On each side of a toy rowing boat, a crank turns the gearbox shaft's rotation into the stroke of a long side link. The same part serves port and starboard. Distances are along the shaft from the boat's centreplane.
- Shaft: 2.5 mm, with a knurl 2.65 mm across ending at 13 mm; then a 2.3 mm tip to 18 mm, with one flat, 1.8 mm from the far side. The flat faces away from the crank pin.
- Fitted at the bench with a hand tool; must stay on.
- Throw 9.5 mm.
- Link: 2.4 mm thick, its middle at 21 mm, with 0.3 mm of running gap each side. It turns on a bush 4.4 mm across whose inner end sits at 18.9 mm.
- An ST 2.2 screw clamps the bush and enters the crank by 4.7 mm.
- A housing wall stands 15.2 mm from the shaft's axis.
- Design load: 5.8 N at the pin, 55 mN m on the shaft.
- 100,000 a year.

Acetal is tough enough for a knurl to bite into and slides well beside the link, so the crank is moulded in it.

The arm is a rounded bar 6.6 mm wide and 2.2 mm thick. In its own plane it sees 55/16 = 3.4 MPa. Its far end sweeps 12.8 mm from the shaft and clears the housing.

A hub 8 mm long reaches in over the shaft. Its first 1.5 mm is bored to 2.45 mm for the knurl. Beyond that a D-shaped socket takes the flatted tip, which enters before the press fit starts, so the crank finds its angle by itself. The socket's floor stops the shaft.

At the other end a recess 0.6 mm deep centres the bush, so the screw only has to clamp. The pilot hole runs through a boss that reaches 5.8 mm from the outer face, enough for the screw's 4.7 mm.

The part in build123d (millimetres):

```python
"""Crank."""

from functools import cache
from math import radians, tan
from build123d import *

DRAFT = 1
RIB_DRAFT = 0.6
KNURL_PRESS = 0.05
LEAD = 0.3  # lead-in chamfer
BOSS_D = 5
PILOT_D = 1.7
PILOT_DEPTH = 6
SHAFT_D = 2.5
TIP_D, TIP_FLAT, TIP_L, CRANK_SEAT_L = 2.3, 0.65, 5, 1.5  # one flat on each tip, in one plane
THROW = 9.5
CRANK_D = 6
CRANK_T = 2.2
CRANK_HUB_L = 8
CRANK_BOSS_L = 5.8
PIN_D = 4.4
PIN_SINK = 0.6
Z = Vector(0, 0, 1)
UPRIGHT = (Align.CENTER, Align.CENTER, Align.MIN)


def boss(at, way, d, length, draft=DRAFT, mode=Mode.ADD):
    """A round boss or cored hole, d across at its root and narrowing along way."""
    with Locations(Plane(at, z_dir=way)):
        if draft:
            Cone(d / 2, d / 2 - length * tan(radians(draft)), length, align=UPRIGHT, mode=mode)
        else:
            Cylinder(d / 2, length, align=UPRIGHT, mode=mode)


def bore(at, way, d, depth, draft=0):
    """A cored hole with a lead-in at its mouth."""
    boss(at, way, d, depth, draft, Mode.SUBTRACT)
    boss(at, way, d + 2 * LEAD, LEAD, 45, Mode.SUBTRACT)


def pilot(at, way, depth=PILOT_DEPTH):
    """A cored hole in which a tapping screw cuts its own thread."""
    bore(at, way, PILOT_D + 0.06, depth, RIB_DRAFT)


@cache
def make_crank():
    """The outer face is z = 0, and the pin stands at +X."""
    with BuildPart() as crank:
        with BuildSketch():
            SlotCenterPoint((THROW / 2, 0), (THROW, 0), CRANK_D + 0.6)
        extrude(amount=-CRANK_T, taper=DRAFT)
        boss((0, 0, -1), -Z, CRANK_D, CRANK_HUB_L - 1)
        boss((THROW, 0, -1), -Z, BOSS_D + 0.4, CRANK_BOSS_L - 1)
        bore((0, 0, -CRANK_HUB_L), Z, SHAFT_D - KNURL_PRESS, CRANK_SEAT_L)
        with BuildSketch(Plane.XY.offset(CRANK_SEAT_L - CRANK_HUB_L)):  # the shaft's tip stops on the floor of this socket
            Circle(TIP_D / 2 + 0.03)
            with Locations((-TIP_FLAT - 0.03, 0)):
                Rectangle(TIP_D, SHAFT_D, align=(Align.MAX, Align.CENTER), mode=Mode.SUBTRACT)
        extrude(amount=TIP_L, mode=Mode.SUBTRACT)
        boss((0, 0, CRANK_SEAT_L - CRANK_HUB_L), Z, SHAFT_D - KNURL_PRESS, 2 * LEAD, 45, Mode.SUBTRACT)
        boss((THROW, 0, 0), -Z, PIN_D + 0.1, PIN_SINK, 0, Mode.SUBTRACT)
        pilot((THROW, 0, -PIN_SINK), -Z)
    return crank.part


result = make_crank()
```
